- White front cover of a small humanoid's torso, with the look of a chest shield. It must come off for service with a screwdriver and carries no wiring.
- Datum: front face of the torso's 2 mm front plate; x from the centreline, y up from the hip axes, z forward.
- Front plate: 105 mm wide up to y = 52, 98 mm from y = 80. The deck above ends at y = 113.5.
- Keyhole in the plate: 9 mm entry at (0, 99), with a 4.9 mm slot down to (0, 93).
- M2 threads in the plate at (±46.5, 18.5).
- Pan-head screws on the plate, under the cover: M3 at (±47.5, 39.5), heads 5.6 mm wide and 2.4 mm high; M2.5 at (±39, 70) and (±39, 104), 5 mm and 2.1 mm; M2 at (±27.5, 20.5), (±27.5, 27.5) and (±42.5, 27.5), 4 mm and 1.6 mm.
- Loudspeaker in a 24 mm hole at (0, 28), its 28 mm rim standing 1.1 mm proud.
- Hip arms of 12 mm radius swing about (±35, 0), up to 6.5 mm in front of the plate.
- Knocks from falls. 2,000 a year.

A smooth, visible double-curved cover at 2,000 a year suits injection moulding. I choose ABS for its toughness in falls, with a 1.8 mm wall and 2° draft.

The shell has a flat ground 12 mm deep, from which the shield rises to 20.5 mm. Six slots 3 mm wide are centred between y = 28 and 43; the lower four reach in front of the loudspeaker.

One hook and two screws hold it. A 4.5 mm post at (0, 93) ends in a 4.4 mm neck that reaches 2.1 mm behind the datum, through the plate with 0.1 mm to spare. It is bored for a tapping screw, whose washer catches behind the keyhole. A rib ties the post to the top wall. Its free edge is 0.7 mm thick, which draft makes 1.1 mm at the face, 61% of the wall; a free edge of 1.1 mm would grow to 1.5 mm, or 83%, and show as a sink line on the shield. The post's own wall is 1.7 mm thick there, so its bore runs 0.5 mm into the shield's wall and leaves 1.3 mm over it. That eases the sink over the post, but a faint mark can still show. The roots of rib and post are rounded at a radius of 0.6 mm, because a knock can start a crack in a sharp corner. At the lower corners, 5 mm bosses take M2 × 14 screws, which leave 2 mm for the plate's thread.

The lower edge runs at y = 13 to 14 over the hips, 1.4 mm clear of the arms, and drops in a tongue between them. This edge leans 4° to the mould's pull so that the halves can shut along it.

The model, in build123d:

```python
"""Chest shell."""

import functools
import math
from build123d import *

FRONT_T = 2  # the front plate, which is tapped M2
M2_HOLE = 2.4
WAIST_X = 52.5
TORSO_LOW = 13
WAIST_Z = 52
SHELL_WALL, SHELL_DRAFT, ROOT_R = 1.8, 2, 0.6
HEM_LEAN, RUN_OUT = 4, 5  # the mould's halves shut along the hem; open edges run on so far past a shell, as its parting line
CHEST_TOP, CHEST_TOP_X, CHEST_LEDGE, CHEST_DEPTH, CHEST_EDGE, CHEST_BROW = 111, 45.5, 12, 20.5, 3.5, 9
SHIELD_FOOT = [(40, 116), (40.5, 100), (40, 78), (38, 54), (34, 34), (27.5, 18), (20.5, 6), (12, -2.5), (0, -6)]
SHIELD_FACE = [(31, 116), (32, 100), (32, 78), (30, 56), (27, 41), (23, 31), (17, 23.5), (9, 19), (0, 17.5)]
SHIELD_RISE = [(-0.26, 11.8), (-0.04, 12.4), (0.13, 13.7), (0.29, 15.8), (0.47, 18.1), (0.72, 19.9), (1, CHEST_DEPTH)]  # part of the way from foot to face, z
TONGUE = [(27, TORSO_LOW), (22, 4.5), (13.5, -4), (0, -8)]
SHIELD_MIDDLE = 37
VENTS, VENT_W = [(43, 5.5, 20), (35.4, 4.5, 17), (27.8, 3.5, 15)], 3  # y, from x, to x
CHEST_SCREW, CHEST_BOSS_D = (46.5, 18.5), 5
CHEST_POST = (0, 93)
CHEST_RIB = 0.7  # at its free edge; draft makes it 1.1 at the face
TAPPING_BOSS_D = 4.5
TAPPING_PILOT = 1.85
HOOK_REACH = FRONT_T + 0.1


def both_sides(points):
    return [(side * x, y) for x, y in points for side in (-1, 1)]


def symmetric(half):
    """The outline of which this is the half at +x."""
    return [*half, *((-x, y) for x, y in reversed(half) if x)]


def corners_at(sketch, points):
    return [v for v in sketch.vertices() if any(math.dist((v.X, v.Y), p) < 0.01 for p in points)]


def room_round(room, fittings):
    """The room in a shell less its bosses and ribs, whose roots are rounded."""
    with BuildPart() as rest:
        add(room)
        add(fittings, mode=Mode.SUBTRACT)
        fillet([e for e in new_edges(room, fittings, combined=rest.part) if e.center().Z > 1], ROOT_R)
    return rest.part


def chest_base(inset, z):
    """Outline of the chest's flat ground at height z; it runs out past the top and the tongue."""
    lean = inset + z * math.tan(math.radians(SHELL_DRAFT))
    end, low = SHIELD_FOOT[0][1] + 2, TONGUE[-1][1] - 8
    end_x = WAIST_X + (CHEST_TOP_X - WAIST_X) * (end - WAIST_Z) / (CHEST_TOP - WAIST_Z)
    with BuildSketch(Plane.XY.offset(z)) as outline:
        Polygon(*symmetric([(WAIST_X - lean, low + lean), (WAIST_X - lean, WAIST_Z), (end_x - lean, end - lean)]), align=None)
        fillet(corners_at(outline, both_sides([(WAIST_X - lean, WAIST_Z)])), 120)
    return outline.sketch


def shield_contour(part, z, inset):
    """A level line of the raised shield, that part of the way from its foot to its face."""
    half = []
    for foot, face in zip(SHIELD_FOOT, SHIELD_FACE):
        point = Vector(foot) + (Vector(face) - Vector(foot)) * part
        point -= (point - Vector(0, max(point.Y, SHIELD_MIDDLE))).normalized() * inset
        half.append((point.X, point.Y))
    with BuildSketch(Plane.XY.offset(z)) as contour:
        with BuildLine():
            curve = Spline(*symmetric(half))
            Line(curve @ 1, curve @ 0)
        make_face()
    return contour.sketch


def chest_side(wall):
    """The chest from the side, with its top and its brow."""
    top, crest = CHEST_TOP - wall, CHEST_DEPTH + 0.1 - wall
    brow = (top - (crest + 2) * math.tan(math.radians(SHELL_DRAFT)), crest)
    with BuildSketch(Plane.YZ) as side:
        Polygon((-40, -2), (top, -2), brow, (-40, crest), align=None)
        fillet(corners_at(side, [brow]), CHEST_BROW - wall)
    return side.sketch


@functools.cache
def chest_body(wall=0.0):
    """The chest's outside, or with a wall the room in it."""
    with BuildPart() as body:
        loft([chest_base(wall, -bool(wall)), chest_base(wall, CHEST_LEDGE - wall)], ruled=True)
        fillet([e for e in body.edges().group_by(Axis.Z)[-1] if abs(e.center().X) > 1], CHEST_EDGE - wall)
        loft([shield_contour(part, z - wall, wall * 0.65) for part, z in SHIELD_RISE])
        extrude(chest_side(wall), amount=2 * WAIST_X, both=True, mode=Mode.INTERSECT)
    return body.part


def chest_openings():
    """What is cut out of the chest's wall: the hem round the tongue, and the six vents."""
    lean, end = math.tan(math.radians(HEM_LEAN)), WAIST_X + RUN_OUT
    with BuildPart() as openings:
        with BuildSketch(Plane((0, (CHEST_LEDGE + 1) * lean, -1))):
            with BuildLine():
                curve = Spline(*symmetric(TONGUE))
                Polyline(curve @ 0, (end, TORSO_LOW), (end, -30), (-end, -30), (-end, TORSO_LOW), curve @ 1)
            make_face()
        extrude(amount=CHEST_DEPTH + 2, dir=(0, -lean, 1))
        with BuildSketch(Plane.XY.offset(CHEST_DEPTH - SHELL_WALL - 1)):
            for y, start, end in VENTS:
                with Locations(*both_sides([((start + end) / 2, y)])):
                    SlotOverall(end - start + 1, VENT_W)
        extrude(amount=SHELL_WALL + 2, dir=(0, 0, 1))
    return openings.part


def chest_fittings():
    """The two lower screw bosses, and the post for the hook."""
    with BuildPart() as fittings:
        with BuildSketch(), Locations(*both_sides([CHEST_SCREW])):
            Circle(CHEST_BOSS_D / 2)
        extrude(amount=CHEST_LEDGE - 1, taper=-0.6)
        with BuildSketch(), Locations(CHEST_POST):
            Circle(TAPPING_BOSS_D / 2)
        extrude(amount=CHEST_DEPTH, taper=-0.6)
    return fittings.part


def chest_rib():
    """Ties the hook's post to the brow. Two blocks with a round edge shape its flanks, and so round its roots."""
    edge, lean = CHEST_RIB / 2, math.tan(math.radians(0.6))
    face = CHEST_DEPTH - SHELL_WALL + 0.002  # a hair past the room's face, on which the rounding runs out
    with BuildPart() as blocks:
        extrude(chest_side(SHELL_WALL - 0.01), amount=3, dir=(1, 0, 0))  # a little into brow and top wall, to cut their surface cleanly
        with BuildSketch(Plane.XZ):
            Polygon((edge - 3 * lean, -3), (4, -3), (4, face), (edge + face * lean, face), align=None)
        extrude(amount=2 * CHEST_TOP, both=True, mode=Mode.INTERSECT)
        flank = blocks.faces().sort_by(Axis.X)[0]
        fillet([e for e in flank.edges() if e.center().Y > 0 and e.center().Z > 1], ROOT_R)
        mirror(about=Plane.YZ)
    with BuildPart() as rib:
        with Locations(CHEST_POST):
            Box(3, CHEST_TOP - CHEST_POST[1], CHEST_DEPTH, align=(Align.CENTER, Align.MIN, Align.MIN))
        add(blocks.part, mode=Mode.SUBTRACT)
    return rib.part


def chest_room():
    """The room behind the chest, less its bosses, post and rib."""
    with BuildPart() as room:
        add(room_round(chest_body(SHELL_WALL), chest_fittings()))
        add(chest_rib(), mode=Mode.SUBTRACT)
    return room.part


def chest_bores():
    with BuildPart() as bores:
        with BuildSketch(Plane.XY.offset(CHEST_LEDGE + 1)), Locations(*both_sides([CHEST_SCREW])):
            Circle(M2_HOLE / 2)
        extrude(amount=-CHEST_LEDGE - 2, taper=-0.6)
        with BuildSketch(Plane.XY.offset(-HOOK_REACH)), Locations(CHEST_POST):
            Circle(TAPPING_PILOT / 2)
        extrude(amount=CHEST_DEPTH + HOOK_REACH - 1.3, taper=0.6)  # cored into the wall, so that the shield sinks less
    return bores.part


def chest_neck():
    """The end of the post, which reaches through the front plate."""
    with BuildPart() as neck:
        with BuildSketch(), Locations(CHEST_POST):
            Circle(TAPPING_BOSS_D / 2 - 0.05)
        extrude(amount=HOOK_REACH, dir=(0, 0, -1))
        add(chest_bores(), mode=Mode.SUBTRACT)
    return neck.part


with BuildPart() as shell:
    add(chest_body())
    add(chest_room(), mode=Mode.SUBTRACT)
    add(chest_openings(), mode=Mode.SUBTRACT)
    add(chest_bores(), mode=Mode.SUBTRACT)
    add(chest_neck())

result = shell.part
```
